A thin steel bellows seals the moving stem of a vacuum interrupter; this part closes its lower end and keeps arc vapour off its folds. The datum is the contact's back, flat to 50 mm across, on which the part rests. The stem's neck above it is 21.8 mm across and 1.04 mm long, under a 29.8 mm shoulder. The bellows is 56 mm across, with a plain cuff 2 mm long whose end lies 3 mm up. With the contacts closed, a floating shield leaves an 82.8 mm opening and needs 10 mm of clearance; an end shield with a 76 mm bore starts at 63.5 mm, and a fixed collar at 84 mm. The part rises 15 mm in service, 19 mm at most. When open, its rim should lie within the end shield. It closes at 1.1 m/s, with air inside the bellows and vacuum outside. Plan for 12,000 a year.

One drawn cup of 1 mm 304L does both jobs. Its floor, with a 22 mm bore, is clamped between the stem's shoulder and the contact's back and brazed there. The contact carries it out to 50 mm, so the closing blow bends only a narrow ring of the vacuum wall.

The foot is a socket with a 56.08 mm bore, in which the cuff is brazed. Above it the wall opens over 4 mm to a 60 mm bore, which leaves 2 mm round the folds. The outside, 62 mm, keeps 10.4 mm from the floating shield.

The height is 52 mm. Open by 15 mm, the rim stands at 67 mm, inside the end shield and out of the strong field, so it can stay a plain edge. At 19 mm it is still 13 mm below the collar. The piece is deburred.

The model, in CadQuery:

```python
"""Bellows shield. Its foot is the socket of the bellows' lower cuff, and its floor is brazed on the contact's back, which carries it in the closing blow.
With the contacts open, its rim lies inside the end shield, out of the field."""

import cadquery as cq

BEND_R = 2  # inside radius of drawn corners
BRAZE_PLAY = 0.08
EDGE = 0.5
SHIELD_T = 1
HOOD_D, HOOD_H, HOOD_CONE_L = 62, 52, 4
BELLOWS_D = 56
CUFF_L, SOCKET_D = 2, BELLOWS_D + BRAZE_PLAY
NECK_D = 22

socket, bore, t = SOCKET_D / 2, HOOD_D / 2 - SHIELD_T, SHIELD_T
mouth = t + BEND_R + CUFF_L + EDGE
shield = (
    cq.Workplane("XZ")
    .polyline([(0, t), (socket, t), (socket, mouth), (bore, mouth + HOOD_CONE_L), (bore, HOOD_H), (0, HOOD_H)])
    .close()
    .revolve(360, (0, 0), (0, 1))
    .edges("%CIRCLE and (not >Z)")
    .fillet(BEND_R)
    .faces(">Z")
    .shell(t)
    .faces("<Z")
    .workplane(origin=(0, 0, 0))
    .hole(NECK_D)
)

result = shield
```
